- Job: carry the two rubber pads that stop a slewing robot if its control fails.
- Base: a slot 36.04 wide, about 100 long and 50 deep, with two M12 threads in its floor, 52 apart. Datum: the base's top face, midway between these threads.
- Pads: one on each flank, 88 long and 44 high on a steel plate, each held by one M10 screw at 23 above the datum.
- Load: up to 285 kN square to either flank, centred 25 above the datum; rare.
- The turning body passes overhead; stay below 49.
- An 8 mm pin drops in from above, on the centre, to set the robot's zero.
- Indoors, dusty. 200 a year.

This is a short cantilever. At the base's face the moment is 285 kN x 25 mm = 7.1 kN m, but it still grows below, until the slot's walls have taken up the load. With their pressure falling evenly from the top edge, it peaks about 8 down, at 285 kN x 29 mm = 8.3 kN m. A section 88 x 36, less its two screw holes, has a modulus of 18,800 mm³, so it sees 440 MPa. C45 yields at roughly 410 when bright-drawn: it would miss by 7% and take a set. So the post is of 42CrMo4, quenched and tempered, which yields at 650 in this thickness, nearly 1.5 times the stress.

The width comes from the slot and the length from the pads, so each pad's plate is backed along its whole length. The post stands 46 high and goes 50 deep; the slot's walls take the moment, and the two M12 only hold it down. Their heads are sunk 13, below the passing body.

It is milled to size from quenched and tempered flat bar 40 thick, as the slot leaves only 0.04 of play. One M10 thread runs right through and serves both pads. The pin's hole on top is reamed 8, 12 deep.

The part in CadQuery (millimetres):

```python
"""Buffer post, of 42CrMo4, quenched and tempered."""

import cadquery as cq

M12_CLEAR, M12_SEAT = 13.5, 20  # ISO 273 and 4762
ZERO_D = 8
POST_L, POST_W, POST_H, POST_SUNK, POST_SCREWS = 88, 36, 46, 50, (-26, 26)  # the post for the J1 pads stands in a slot of the base

post = (
    cq.Workplane("XY", origin=(0, 0, -POST_SUNK))
    .box(POST_L, POST_W, POST_SUNK + POST_H, centered=(True, True, False))
    # post screws
    .faces(">Z").workplane(origin=(0, 0, 0))
    .pushPoints([(x, 0) for x in POST_SCREWS])
    .cboreHole(M12_CLEAR, M12_SEAT, 13)
    # J1 zero
    .faces(">Z").workplane(origin=(0, 0, 0))
    .hole(ZERO_D, 12)
    # pad screws, M10 right through
    .faces(">Y").workplane(origin=(0, 0, POST_H / 2))
    .hole(10)
)

result = post
```
